Three short members run from front to back under a cabinet's full-length shelf, one at each end and one in the middle. The shelf's lengthwise rails end against them.

1. Each fits between two upright steel faces 340 mm apart. All dimensions below are from the front face.
2. The shelf rails are 25 mm wide and 12 mm high, centred 19.5 mm and 170 mm back. Their tops are level with the bearer's, and a sheet lies over both.
3. At the cabinet's ends the inner side lines up with the inner sides of 20 mm posts. An end panel closes the posts' outer side.
4. Load: 53 N down at 170 mm and 27 N at 19.5 mm.
5. Sag under that load: less than 1 mm.

The yearly need is 900, for dry rooms and a shop that welds steel.

The load is light, so the shelf rails' height sets the size. A 12 mm square tube matches them top and bottom, giving the sheet one level seat and the rails a full face to be welded to. At the cabinet's ends it leaves 8 mm to the end panel.

The material is S235 tube with a 0.8 mm wall. The bending moment at the middle is 53 × 340/4 plus a small share from the front rail, about 4.8 Nm. Over 117 mm³ that is 41 MPa, far below the 235 MPa yield. The sag is about 0.3 mm.

Both ends are sawn square at 340 mm, so the bearer butts between the upright faces. It needs no holes or notches, and the same piece fits in the middle and at either end. It is TIG welded and powder coated with the body.

The part in FreeCAD (millimetres):

```python
"""Shelf bearer, drawn along z about its middle; its front end is at z = 170."""

import FreeCAD as App
import Part
from FreeCAD import Vector

TUBE = 20
FLAT_H = 12
SMALL_TUBE = (FLAT_H, FLAT_H, 0.8, 1.5)
FRAME_D = 380
CROSS_RAIL_L = FRAME_D - 2 * TUBE
section = SMALL_TUBE
length = CROSS_RAIL_L


def rounded_bar(w, h, length, r):
    bar = Part.makeBox(w, h, length, Vector(-w / 2, -h / 2, -length / 2))
    upright = [e for e in bar.Edges if abs(e.tangentAt(e.FirstParameter).z) > 0.99]
    return bar.makeFillet(r, upright)


w, h, wall, r = section
bore = rounded_bar(w - 2 * wall, h - 2 * wall, length, r - wall)
tube = rounded_bar(w, h, length, r).cut(bore)

result = tube
Part.show(result)
```
